Ten times a year, a beetle's camera pack needs a plate between its battery and everything above. Positions are in mm from the front post's centre, x aft and y to the far side. The battery's flat top lies below, x −0.8 to 10.5 and y −4.1 to 3.1. Two circuit boards rest on the plate, one covering x −1.5 to 11.6 and y −5 to 0.55, the other x −0.7 to 13.8 and y 0.6 to 6. Posts stand at x 0 and 10.9 on y 0, with tenons 0.3 along x, 0.4 across and 0.15 long that must not touch the battery. A 0.5 mm brace stands at (11.7, 5.0). Charging holes of 0.7 mm at (12.9, 2.55) and (12.9, 5.09) stay open below. A 10 mN push on the camera puts up to 19 mN sideways on the front post, 4.8 mm above the plate. A block round that post's foot, glued to post and board, reaches from 0.1 to 0.7 mm above the plate. The whole pack may weigh 1 g, so every milligram counts.

Phenolic laminate, 0.2 mm thick, insulates the boards from the battery and is cut flat by laser. The 0.15 mm tenons end 0.05 mm short of its underside.

The mortises are 0.34 × 0.5 mm. Along x that leaves only 0.04 mm of play, because these joints place the camera arm. The 19 mN tilts the front post about the middle of its foot block, 0.4 mm above the plate, and the tenon's middle, 0.075 mm below the plate's top, holds against it with at most 19 × (4.8 − 0.4)/(0.4 + 0.075) = 176 mN. The tenon's side then bears 0.176/(0.3 × 0.15) = 3.9 MPa, which the laminate takes easily.

Four windows save about 37 mm² × 0.2 mm, or 10 mg. Between them runs a spine 2.1 mm wide, which carries both posts and the inner edges of both boards. One rear corner reaches out to put 0.6 mm of plate round the brace's centre, and the rear edge stops short of the charging holes.

The part in CadQuery (millimetres):

```python
"""Deck. The front post's centre is at x = 1.7, y = 0; z counts up from the underside."""

import cadquery as cq

BOND = 0.02  # a glue line
POST_T = 0.4
PLAY = 0.1  # of a tab in its slot, filled with glue
CLOSE_PLAY = 2 * BOND  # of the posts' tenons along x
DECK_T = 0.2
DECK_OUTLINE = [(1.0, -3.8), (12.2, -3.8), (13.2, -0.7), (13.2, 0.6), (14.0, 4.2), (14.0, 5.6), (12.4, 5.6), (11.0, 3.8), (1.0, 3.8)]
DECK_WINDOWS_X, DECK_WINDOWS_Y = [(1.8, 6.1), (6.7, 11.0)], [(-3.2, -0.7), (1.4, 3.2)]  # they lighten it
FRONT_POST_X = 1.7
REAR_POST_X = 12.6
TENON_W = 0.3

deck = cq.Workplane("XY").polyline(DECK_OUTLINE).close().extrude(DECK_T).edges("|Z").fillet(0.3)

for front, rear in DECK_WINDOWS_X:
    for near, far in DECK_WINDOWS_Y:
        window = (
            cq.Workplane("XY", origin=(front, near, 0))
            .box(rear - front, far - near, DECK_T, centered=False)
            .edges("|Z")
            .fillet(0.3)
        )
        deck = deck.cut(window)

deck = (
    deck.pushPoints([(FRONT_POST_X, 0), (REAR_POST_X, 0)])
    .rect(TENON_W + CLOSE_PLAY, POST_T + PLAY)
    .cutBlind(DECK_T)
)

result = deck
```
